Close the back of a servo motor over its encoder, against coolant jets (IP65), at 80 °C. We need 1,500 a year.

Datum: the cover's joint plane on the motor axis, z rearward; angles run right-handed about z from the receptacle. The housing in front is 121 mm across, with a 100 mm bore 4 mm deep and M4 threads on a 111 mm circle at 75, 165, 255 and 345°. A gasket between them squeezes to 0.8 mm.

The encoder's carrier, 89.7 mm across, lies at z 10.2 to 14.7. Its O-ring must slide into a smooth 90 mm bore, which takes 55 N in a shock of 15 g. The encoder is 58 mm across and ends at z 56.7; its cable loops to z 94 near the axis.

The receptacle seats 42 mm from the axis at z 71: flange 26 mm square on an O-ring, M2.5 screws on a 20 mm square, neck 14.8 mm.

The cover is a deep cup with a side pad and two precise diameters. I cast it in A356 in a gravity die, which 1,500 a year can pay for, then turn the joint and mill the pad.

A 99.95 mm spigot, 4 mm long, enters the housing by 3.2 mm past the gasket. Inside it, the 90 mm bore runs to z 18, beyond the carrier, and opens by 1 mm in radius at the mouth so that the O-ring slides in uncut. That leaves 5 mm of wall between bore and spigot.

Behind the bore the room tapers, with at least 1.3 mm round the encoder's rear edge, and ends at z 95 for the cable loop. The nose is 5 mm thick. Ten flutes thin the cone, whose wall is 12.7 mm where they start, to about 4 mm at their floors.

The pad's M2.5 threads are blind, so no water follows them. Scallops in the cone clear the four M4 heads.

The part in FreeCAD (millimetres):

```python
"""Encoder cover."""

import math
import FreeCAD as App
import Part
from FreeCAD import Vector

STOCK = 1.5  # left on castings where they are machined
ROOT_R = 1.5  # where ribs and bosses meet a casting's wall
LEAD_IN = 1
FIT = 0.05  # a spigot's play, off its diameter
PITCH = {2.5: 0.45, 3: 0.5, 4: 0.7, 5: 0.8, 6: 1, 10: 1.5}
CORE_DRILL = {2.5: 2.05, 3: 2.5, 4: 3.3, 5: 4.2, 6: 5, 10: 8.5}
CLEARANCE = {2.5: 2.9, 3: 3.4, 4: 4.5, 5: 5.5, 6: 6.6}
QUARTERS = (0, 90, 180, 270)
FEEDBACK_R = 61
COVER_SCREW_R = 55.5
COVER_SCREW_ANGLES = [40 + a for a in QUARTERS]
COVER_SPIGOT_D, COVER_SPIGOT_L = 100, 4
CARRIER_SEAT_D = 90
COVER_ANGLE = 145
COVER_HOLE_ANGLES = [a - COVER_ANGLE for a in COVER_SCREW_ANGLES]
COVER_L, COVER_RIM, COVER_SEAT, COVER_SPOT_D = 100, 11, 10.5, 8
COVER_CONE_R, FLUTE_Z, FLUTES, FLUTE_W, FLUTE_FLOOR_R = (55, 43.5, 31.5), 53, 12, 9, (35, 29)
COVER_PAD_X, COVER_PAD_Z, COVER_PAD_FROM = 42, 71, 56.5
COVER_RAW = [(51.2, -COVER_SPIGOT_L - STOCK), (51.5, -STOCK, 1.5), (FEEDBACK_R + 0.3, -STOCK), (FEEDBACK_R - 0.1, COVER_RIM, 1.5),
             (COVER_CONE_R[0], COVER_RIM, 1.5), (COVER_CONE_R[1], FLUTE_Z), (COVER_CONE_R[2], COVER_L, 3)]
COVER_ROOM = [(44, -COVER_SPIGOT_L - STOCK), (43.4, 18, 5), (39.5, 26, 10), (31.3, 49, 10), (25.5, COVER_L - 5, 4)]  # the wall thickens toward the flutes, and thins again to the nose
COVER_BORE = [(CARRIER_SEAT_D / 2 + LEAD_IN, -COVER_SPIGOT_L), (CARRIER_SEAT_D / 2, 2.5 - COVER_SPIGOT_L), (CARRIER_SEAT_D / 2, 18), (42.5, 18)]
COVER_FRONT = [(42, -COVER_SPIGOT_L), ((COVER_SPIGOT_D - FIT) / 2 - 0.6, -COVER_SPIGOT_L), ((COVER_SPIGOT_D - FIT) / 2, 0.6 - COVER_SPIGOT_L),
               ((COVER_SPIGOT_D - FIT) / 2, 0), (63, 0)]
SIGNAL_SPAN = 20
SIGNAL_HOLE_D, SIGNAL_HOLE_DEEP, SIGNAL_TAP = 15, 16, 6.5
ORIGIN, X_AXIS, Y_AXIS, Z_AXIS = Vector(0, 0, 0), Vector(1, 0, 0), Vector(0, 1, 0), Vector(0, 0, 1)


def polar(radius, angle):
    return radius * math.cos(math.radians(angle)), radius * math.sin(math.radians(angle))


def around(radius, angles, z=0):
    """Places on a circle, each with its x pointing outward."""
    return [App.Placement(Vector(*polar(radius, a), z), App.Rotation(Z_AXIS, a)) for a in angles]


def at(places, shape):
    """A copy of the shape at each place."""
    return [shape.transformed(place.toMatrix()) for place in places]


def square(span):
    return [(x * span / 2, y * span / 2) for x, y in ((1, 1), (-1, 1), (-1, -1), (1, -1))]


COVER_PAD = App.Placement(Vector(COVER_PAD_X, 0, COVER_PAD_Z), App.Rotation(Y_AXIS, Z_AXIS, X_AXIS, "ZXY"))


def outline(points):
    """A closed wire of lines, with an arc in each corner that has a radius."""
    corners, runs, arcs = [Vector(p[0], p[1], 0) for p in points], [], []
    for k, corner in enumerate(corners):
        ends, arc = [corner, corner], None
        if len(points[k]) > 2:
            back, on = [(corners[(k + step) % len(corners)] - corner).normalize() for step in (-1, 1)]
            half, radius = back.getAngle(on) / 2, points[k][2]
            ends = [corner + way * (radius / math.tan(half)) for way in (back, on)]
            middle = corner + (back + on).normalize() * (radius / math.sin(half) - radius)
            arc = Part.Arc(ends[0], middle, ends[1]).toShape()
        runs.append(ends)
        arcs.append(arc)
    edges = []
    for arc, (_, start), (end, _) in zip(arcs, runs, runs[1:] + runs[:1]):
        if arc:
            edges.append(arc)
        edges.append(Part.LineSegment(start, end).toShape())
    return Part.Wire(edges)


def section(points):
    return Part.Face(outline(points).rotated(ORIGIN, X_AXIS, 90))


def waste(contour, z):
    """The section that the lathe takes off between a contour and the plane z."""
    return section([*contour, (contour[-1][0], z), (contour[0][0], z)])


def bore(contour):
    """The section between a contour and the axis."""
    return section([*contour, (0, contour[-1][1]), (0, contour[0][1])])


def turned(profile):
    """A section turned about z, its seam in line with a screw and a flute."""
    return profile.revolve(ORIGIN, Z_AXIS, 360).rotated(ORIGIN, Z_AXIS, COVER_HOLE_ANGLES[2])


def point_depth(d):
    return d / 2 / math.tan(math.radians(59))


def drill_depth(size, thread):
    return thread + 1.7 * PITCH[size]


def tapped(size, thread):
    """A blind tapped hole along -z."""
    d, depth = CORE_DRILL[size], drill_depth(size, thread)
    return turned(bore([(size / 2, 2), (size / 2, -thread), (d / 2, -thread), (d / 2, -depth), (0.01, -depth - point_depth(d))]))


def lobe(tip, root, width, radius):
    """The outline of a flute or boss, along x."""
    return outline([(tip, -width / 2, radius), (root, -width / 2), (root, width / 2), (tip, width / 2, radius)])


def cored(tip, root, width, radius, depth, draft):
    """A drafted boss along +z that grows from a wall, along x."""
    inset = depth * math.tan(math.radians(draft))
    x, y, side = tip - radius, width / 2 - radius, width / 2
    front = Part.Face(Part.makePolygon([Vector(root, -y, 0), Vector(tip, -y, 0), Vector(tip - inset, -y, depth),
                                        Vector(root, -y, depth), Vector(root, -y, 0)]))
    sides = Part.Face(Part.makePolygon([Vector(root, -side, 0), Vector(root, side, 0), Vector(root, side - inset, depth),
                                        Vector(root, inset - side, depth), Vector(root, -side, 0)]))
    corner = Part.makeCone(radius, radius - inset, depth, ORIGIN, Z_AXIS, 90)
    return front.extrude(Vector(0, 2 * y, 0)).multiFuse([
        sides.extrude(Vector(x - root, 0, 0)),
        corner.translated(Vector(x, y, 0)),
        corner.rotated(ORIGIN, Z_AXIS, -90).translated(Vector(x, -y, 0)),
    ]).removeSplitter()


def signal_seat():
    """What is cut for a signal receptacle, about its seating face."""
    hole = Part.makeCylinder(SIGNAL_HOLE_D / 2, SIGNAL_HOLE_DEEP, Vector(0, 0, -SIGNAL_HOLE_DEEP))
    tap = tapped(2.5, SIGNAL_TAP)
    return [hole] + [tap.translated(Vector(x, y, 0)) for x, y in square(SIGNAL_SPAN)]


def cover_casting():
    flute = Part.makeLoft([lobe(floor, 52, width, 2).translated(Vector(0, 0, z)) for z, floor, width in (
        (FLUTE_Z, FLUTE_FLOOR_R[0], FLUTE_W - 1), (COVER_L + 1, FLUTE_FLOOR_R[1], FLUTE_W + 1.5))], True, True)
    body = turned(bore(COVER_RAW))
    body = body.cut(at(around(0, [(k + 0.5) * 360 / FLUTES for k in range(1, FLUTES - 1)]), flute))
    # the receptacle's pad takes the place of two flutes
    pad = cored(COVER_PAD_X + 2, 22, 30, 2, 50, 1).translated(Vector(0, 0, COVER_PAD_Z - 35))
    casting = body.fuse(pad)
    roots = []  # the edges where the pad meets the wall
    for edge in casting.Edges:
        if edge.Length < 1e-6:
            continue
        middle = Part.Vertex(edge.valueAt((edge.FirstParameter + edge.LastParameter) / 2))
        if middle.distToShape(body)[0] < 0.001 and middle.distToShape(pad)[0] < 0.001:
            roots.append(edge)
    casting = casting.makeFillet(ROOT_R, roots)
    casting = casting.cut(turned(bore(COVER_ROOM)))
    # scallops for the screws' heads
    scallop = Part.makeCone(COVER_SPOT_D / 2 + 0.3, COVER_SPOT_D / 2 + 1.3, 36)
    return casting.cut(at(around(COVER_SCREW_R, COVER_HOLE_ANGLES, COVER_RIM), scallop))


cover = cover_casting()
for profile in (waste(COVER_FRONT, -10), bore(COVER_BORE)):
    cover = cover.cut(turned(profile))
screws = around(COVER_SCREW_R, COVER_HOLE_ANGLES, COVER_SEAT)
cover = cover.cut(at(screws, Part.makeCylinder(COVER_SPOT_D / 2, 3)))
cover = cover.cut(at(screws, Part.makeCylinder(CLEARANCE[4] / 2, COVER_SEAT, Vector(0, 0, -COVER_SEAT))))
cover = cover.cut(Part.makeBox(5, 40, 40, Vector(COVER_PAD_X, -20, COVER_PAD_FROM)))
cover = cover.cut([tool.transformed(COVER_PAD.toMatrix()) for tool in signal_seat()])

result = cover
Part.show(result)
```
